Ten heating chambers hang side by side on a beam at 62 mm pitch. Each needs a base that holds a copper block at up to 343 °C and two cooling fans. Origin: the middle of the base's front face; x across, y up.

- Beam: 90 mm high, centred on y = 0, its face 19 mm behind the origin. M4 threads at (23, 22.5) and (-23, -22.5), tightened from the front.
- Block: 36 mm wide, 70 high, in front on four 8 mm ceramic spacers at (±12, ±12). Its M4 screws come from behind, each with a disc spring; head and spring are 4.5 mm high and 8 mm wide.
- Fans: 50 x 50 x 10 mm with a 1 mm grille, behind the base at y = ±68, blowing forward; M3 holes 40 x 40.
- End plates at y = ±95: M3 screws at x = ±24.5, 3 mm behind the front face.

The chamber weighs under 2 kg. 120 a year.

The base has two depths to bridge: the beam lies 19 mm back, but the fans need room behind a thin wall. So I mill a 6 mm plate, 58 x 190 mm, with a 13 mm boss, 74 mm high, that rests on the beam. Fan and grille take 11 mm and overlap the beam's edges by 2 mm, so the boss keeps them 2 mm clear of it.

At 62 mm pitch, 58 mm leaves 4 mm between chambers.

6061-T6 plate suits this, since the ceramic spacers keep most of the block's heat away. Two 46 mm openings pass the fans' air, with M3 threads round them.

The block's screws sit in 9 mm seats, 5 mm deep, in the boss. Proud heads would hold it off the beam.

The beam's screws are at x = ±23, beside the 36 mm block, where a key passes. Their heads are sunk 4.5 mm. The end plates' M3 threads go 7.5 mm into the 6 mm edges.

The part in CadQuery (millimetres):

```python
"""Chamber base. The boss lies on the beam, with a fan above it and one below."""

import math
import cadquery as cq

SIDES = (-1, 1)
PITCH = {2.5: 0.45, 3: 0.5, 4: 0.7, 5: 0.8, 6: 1, 8: 1.25, 12: 1.75}
TAP_DRILL = {2.5: 2.05, 3: 2.5, 4: 3.3, 5: 4.2, 6: 5, 8: 6.8, 12: 10.2}
CLEARANCE = {2.5: 2.9, 3: 3.4, 4: 4.5, 5: 5.5, 6: 6.6, 8: 9}
COUNTERBORE = {4: 8, 5: 10, 6: 11}
P = 45
BASE_W, BASE_H, BASE_T, BASE_BOSS, BASE_BOSS_H = 58, 190, 6, 13, 74
BASE_SCREW_AT, BASE_SCREW_SINK = 23, 4.5  # beside the block, where a key reaches them from the front
FAN_HOLES = 40
FAN_AT = 68
FAN_OPENING = 46
SPACER_AT = 12
DISC_SEAT = (9, 5)
END_SCREW_AT = 24.5


def drill_point(d):
    return d / 2 / math.tan(math.radians(118 / 2))


def tapped(m, at, depth):
    """In a blind hole the tap drill runs on three pitches past the thread."""
    d = TAP_DRILL[m]
    end = depth + 3 * PITCH[m]
    return (
        cq.Workplane("XY", origin=at)
        .polyline([(0, 0), (m / 2, 0), (m / 2, -depth), (d / 2, -depth), (d / 2, -end), (0, -end - drill_point(d))])
        .close()
        .revolve(360, (0, 0), (0, 1))
    )


def grid(dx, dy, centre=(0, 0)):
    return [(centre[0] + i * dx / 2, centre[1] + j * dy / 2) for i in SIDES for j in SIDES]


BASE_THICK = BASE_T + BASE_BOSS
FAN_SCREWS = [at for y in SIDES for at in grid(FAN_HOLES, FAN_HOLES, (0, y * FAN_AT))]
SPACER_SCREWS = grid(2 * SPACER_AT, 2 * SPACER_AT)
BASE_BEAM_SCREWS = [(y * BASE_SCREW_AT, y * P / 2) for y in SIDES]

bottom = cq.Workplane("XY")
top = cq.Workplane("XY", origin=(0, 0, BASE_THICK))

base = (
    cq.Workplane("XY")
    .box(BASE_W, BASE_H, BASE_T, centered=(True, True, False))
    .union(cq.Workplane("XY").box(BASE_W, BASE_BOSS_H, BASE_THICK, centered=(True, True, False)))
    .copyWorkplane(bottom)
    .pushPoints([(0, y * FAN_AT) for y in SIDES])
    .circle(FAN_OPENING / 2)
    .cutBlind(BASE_T)
    .copyWorkplane(bottom)
    .pushPoints(FAN_SCREWS)
    .circle(3 / 2)
    .cutBlind(BASE_T)
    .copyWorkplane(bottom)
    .pushPoints(BASE_BEAM_SCREWS)
    .circle(CLEARANCE[4] / 2)
    .cutBlind(BASE_THICK)
    .copyWorkplane(bottom)
    .pushPoints(BASE_BEAM_SCREWS)
    .circle(COUNTERBORE[4] / 2)
    .cutBlind(BASE_SCREW_SINK)
    .copyWorkplane(top)
    .pushPoints(SPACER_SCREWS)
    .cboreHole(CLEARANCE[4], *DISC_SEAT)
)

end_screw = tapped(3, (END_SCREW_AT, BASE_H / 2, BASE_T / 2), 7.5)
end_screws = end_screw.mirror("YZ", union=True).mirror("XZ", union=True)

result = base.cut(end_screws)
```
